The head of our reception robot needs its outer shell, 150 a year, painted, without visible joints. People will pat it and push it with up to 30 N.

Sizes are from the tilt axis and the mid-plane.
- Neck collar: 104 mm across, its axis 22 behind, its top 34 below. The head nods 10 degrees each way round it.
- Visor: clear, 170 wide and about 280 long, cut from an outline 304 long, looking forward and 30 degrees up, flush with your skin. The plane on which it ends passes through a point 36 ahead and 77 up.
- Ears: one each side, on flat faces 92 out, centred about 7 behind and 70 up. The visible rim is about 275 × 204 and the spigot 260 × 189. Barbs grip 3.3 mm behind the outer face; they reach 2 mm past the edge of your opening, and their backs slope at 45 degrees.
- Inside: a mask 146 wide stands 77 ahead, with a hood up to 186 above the axis. Two ribs, 55 to 69 out, are bonded to the inside of your lower wall beside the neck, from 58 ahead to 54 behind.

Humidity varies from hall to hall.

A head that narrows at neck, face and ears can't leave a rigid core, and a split shell would show its joint. I mould it in one piece by rotational moulding in PA6, which is tough enough for pushes, and rout the openings afterwards.

As moulded, the shell is 184 mm wide, 331 mm deep and 266 mm high. The wall is 3 mm, so the ears' barbs catch with 0.3 mm to spare. A rotationally moulded wall can come out 20%, or 0.6 mm, thicker; it then bends the barbs in by 0.3 mm, and their sloping backs still hold by 1.7 mm.

The neck opening is a slot, 108 mm wide and 134 mm long. Its lowest rim lies about 65 mm below the tilt axis and swings 65 × sin 10° = 11 mm, and the slot leaves 15 mm fore and aft of the collar.

PA6 swells and shrinks with humidity while the visor hardly does, so the face opening stands 0.8 mm clear all round.

Each ear opening lies 7 mm inside the ear's rim. The rim hides the routed edge, and the wall left round the opening gives the barbs something to hold.

The part in CadQuery (millimetres):

```python
"""Head shell. The origin lies on the floor between the robot's drive wheels, and the front is -y; the tilt axis runs along x at y = -14, z = 1400."""

import math
import cadquery as cq

WALL = 3
NECK_Y = 8
COLLAR_R = 52
HEAD_HALF = 92
HEAD_CROWN = 78
HEAD_MIDDLE = [(80, 1364), (125, 1412), (152, 1468), (161, 1525), (147, 1572), (105, 1595), (45, 1600), (-20, 1594),
               (-80, 1581), (-129, 1556), (-159, 1518), (-170, 1463), (-152, 1392), (-105, 1346), (-45, 1334), (20, 1340)]
HEAD_SIDE = [(54, 1397), (95, 1432), (121, 1472), (133, 1518), (126, 1554), (96, 1572), (42, 1575), (-18, 1569),
             (-71, 1559), (-112, 1542), (-137, 1513), (-148, 1463), (-135, 1407), (-99, 1375), (-48, 1365), (7, 1376)]
EAR_RIM = 3
EAR_LAP = 7
VISOR_RISE, VISOR_BASE = 30, (-50, 1477)  # the way the visor looks, and a point of the plane on which it ends
VISOR_EDGE = [(0, -152), (40, -142), (67, -122), (81, -92), (85, -40), (85, 20), (84, 65), (79, 100), (62, 128), (32, 147), (0, 152)]  # half of it, as it looks
VISOR_GAP = 0.8
TILT_Z = 1400
NECK_SWING = 13
FAR = 700  # further than any piece reaches from its sketch


def sin(angle):
    return math.sin(math.radians(angle))


def cos(angle):
    return math.cos(math.radians(angle))


def leaning(y, z, lean):
    """A plane that faces the visitor and leans back."""
    return cq.Plane(origin=(0, y, z), xDir=(1, 0, 0), normal=(0, -cos(lean), sin(lean)))


def steps(first, last, count):
    return [first + (last - first) * k / count for k in range(count + 1)]


def grown(points, by):
    """The points of an outline that runs anticlockwise, moved outward."""
    out = []
    for k, (u, v) in enumerate(points):
        a, b = points[k - 1], points[(k + 1) % len(points)]
        out.append((u + by * (b[1] - a[1]) / math.dist(a, b), v - by * (b[0] - a[0]) / math.dist(a, b)))
    return out


def lofted(rings, depth=0, arcs=4):
    """A smooth solid through flat rings of points, each drawn as so many arcs; with depth, the surface that lies so far under it."""
    wires, n = [], len(rings[0])
    for k, ring in enumerate(rings):
        before, after = rings[max(k - 1, 0)], rings[min(k + 1, len(rings) - 1)]
        square = (ring[n // 3] - ring[0]).cross(ring[2 * n // 3] - ring[0]).normalized()
        points = []
        for j, point in enumerate(ring):
            inward, rise = square.cross((ring[(j + 1) % n] - ring[j - 1]).normalized()), after[j] - before[j]
            points.append(point + inward * (depth * min(math.hypot(1, rise.dot(inward) / rise.dot(square)), 2.5)))
        ways = [(points[(j + 1) % n] - points[j - 1]) * 0.5 for j in range(n)]
        each = n // arcs
        wires.append(cq.Wire.assembleEdges([
            cq.Edge.makeSpline((points + points)[j:j + each + 1], tangents=[ways[j], ways[(j + each) % n]],
                               parameters=list(range(each + 1)), scale=False)
            for j in range(0, n, each)]))
    return cq.Solid.makeLoft(wires)


def head(depth=0):
    """The head, crowned from ear to ear."""
    rings = []
    for angle in steps(-HEAD_CROWN, HEAD_CROWN, 12):
        x, share = HEAD_HALF * sin(angle) / sin(HEAD_CROWN), (cos(angle) - cos(HEAD_CROWN)) / (1 - cos(HEAD_CROWN))
        rings.append([cq.Vector(x, *side) + (cq.Vector(0, *crown) - cq.Vector(0, *side)) * share
                      for crown, side in zip(HEAD_MIDDLE, HEAD_SIDE)])
    return cq.Workplane(obj=lofted(rings, depth, arcs=2))


VISOR = leaning(*VISOR_BASE, VISOR_RISE)


def head_inside(depth):
    return head(depth).intersect(cq.Workplane("XY").box(2 * (HEAD_HALF - depth), FAR, 6 * FAR))


visor_opening = (
    cq.Workplane(VISOR)
    .workplane(offset=-VISOR_GAP)
    .spline(grown(VISOR_EDGE + [(-u, v) for u, v in VISOR_EDGE[-2:0:-1]], VISOR_GAP), periodic=True, makeWire=True)
    .extrude(200)
)

ear_opening = (
    cq.Workplane("YZ")
    .spline(grown(HEAD_SIDE, -EAR_RIM - EAR_LAP), periodic=True, parameters=list(range(len(HEAD_SIDE) + 1)), makeWire=True)
    .extrude(FAR, both=True)
)

neck_opening = (
    cq.Workplane("XY", origin=(0, NECK_Y, TILT_Z - 10))
    .slot2D(2 * NECK_SWING + 2 * COLLAR_R + 4, 2 * COLLAR_R + 4, 90)
    .extrude(-100)
)

result = (
    head()
    .cut(head_inside(WALL))
    .cut(visor_opening)
    .cut(ear_opening)
    .cut(neck_opening)
)
```
